A 7-inch touch screen of 260 g lies in a recess in the back of a milled front frame, and two of these parts hold it there, one near each end, by pressing on strips of foam tape 12 mm wide, 90 mm long and 3 mm thick that should be squeezed to 2 mm. Measured from the screen's centre, the recess is 165.6 x 100.6 mm and the screen's back lies 2 mm below the frame's surface; M4 threads stand at x ±68, y ±55 mm, and electronics 4 mm high cover the screen's back out to x ±58. The frame's side walls begin at x ±83.5 and its upper wall at y 61, the place is dry and closed, and with two per machine the shop makes 300 a year.

The screen's back lies 2 mm below the surface that carries the threads. A flat strip screwed to that surface therefore squeezes the 3 mm foam to 2 mm by itself, and no bend is needed. The foam takes up tolerances, so the glass is never clamped hard.

The strap is laser-cut from 1.5 mm stainless sheet. It needs no coating, only tumbling and passivating.

At 14 mm wide it backs the 12 mm tape with 1 mm to spare on each side. Its inner edge is at 68 - 7 = 61 mm, 3 mm clear of the electronics.

At 120 mm long it rests on the frame for 9.7 mm beyond the recess at each end. The 4.5 mm holes are 110 mm apart and keep 2.75 mm of metal to the ends. The corners are rounded to 2 mm. It is the same both ways round, so one part serves left and right.

CAD program (OpenSCAD, mm):

```openscad
// Screen strap.

$fn = 96;

CLEAR = 4.5; // M4
SHEET = 1.5;
STRAP = [14, 120];
STRAP_PITCH = 110;
CORNER = 2;
eps = 0.01;

// A rectangle about the origin with rounded corners.
module rect(size, r) {
    offset(r) offset(delta = -r) square(size, center = true);
}

difference() {
    linear_extrude(SHEET) rect(STRAP, CORNER);
    for (y = [-1, 1] * STRAP_PITCH / 2)
        translate([0, y, -eps]) cylinder(d = CLEAR, h = SHEET + 2 * eps);
}
```
